- One of the two side walls of a litter bin. Four bins stand side by side in a sweeper's drawer: 2,400 sides a year.
- Each bin holds 25 kg of grit and is lifted out by two people's hands or one person's two, so it should be light and hang level.
- Space in the drawer: 651 mm long, with 206 mm of headroom above its floor.
- Litter flies in over a sill at the front, 81 mm above the drawer's floor.
- A folded sheet pan, cut to suit, forms floor and ends between the two sides.
- Two grip tubes, 20 mm in diameter, run across the bin through both sides. They must not stand above the rim.
- Wet leaves, grit, rough handling.

Every gram here is lifted by hand, so I use 1.5 mm aluminium 5052, which stands wet litter bare and welds to the pan. It is laser cut flat.

The side is 650 x 190 mm, which fills the drawer's length with 1 mm to spare and stays under the headroom. At the front the edge drops to 79.5 mm, just below the sill, and rises over 120 mm to full height. Litter thrown over the sill lands in the bin and doesn't strike a wall.

That slope moves the middle of the load back, to about 341 mm from the front. The grip holes are at 220 and 460 mm, whose middle is 340, so a full bin hangs level. They lie 170 mm up, which keeps the tubes 10 mm under the rim. At 20.2 mm they let the tubes slide through for welding.

The model, in FreeCAD:

```python
"""Bin side."""

import math
import FreeCAD as App
import Part
from FreeCAD import Vector

BED_Z = 194
TRAY_T = 1.5
TRAY_LIP = 280
TRAY_Z = BED_Z + 5
BIN_L = 650
BIN_H = 190
BIN_SLOPE = 120
GRIP_D = 20
GRIP_X = (220, 460)
GRIP_Z = 170


def outline(corners):
    """A face through corners (x, y) or (x, y, radius)."""
    points, edges, ends = [Vector(c[0], c[1], 0) for c in corners], [], []
    for k, (corner, p) in enumerate(zip(corners, points)):
        back = (points[k - 1] - p).normalize()
        on = (points[(k + 1) % len(points)] - p).normalize()
        r, half = corner[2] if len(corner) > 2 else 0, back.getAngle(on) / 2
        if r:
            reach = r / math.tan(half)
            middle = p + (back + on).normalize() * (r / math.sin(half) - r)
            ends.append((p + back * reach, middle, p + on * reach))
        else:
            ends.append((p, p, p))
    for before, (a, m, b) in zip(ends[-1:] + ends, ends):
        if (a - before[2]).Length > 1e-6:
            edges.append(Part.LineSegment(before[2], a).toShape())
        if (a - b).Length > 1e-6:
            edges.append(Part.Arc(a, m, b).toShape())
    return Part.Face(Part.Wire(edges))


def holes(points, d):
    return [Part.makeCylinder(d / 2, TRAY_T, Vector(x, y, 0)) for x, y in points]


SEAT_PLAY = 0.2  # on the diameter, round a grip tube that is welded in its hole


def make_bin_side():
    r, front = 2 * TRAY_T, TRAY_LIP - TRAY_Z - TRAY_T
    face = outline([(0, 0, r), (BIN_L, 0, r), (BIN_L, BIN_H), (BIN_SLOPE, BIN_H, 40), (0, front)])
    side = face.extrude(Vector(0, 0, TRAY_T))
    return side.cut(holes([(x, GRIP_Z) for x in GRIP_X], GRIP_D + SEAT_PLAY))


result = make_bin_side()
Part.show(result)
```
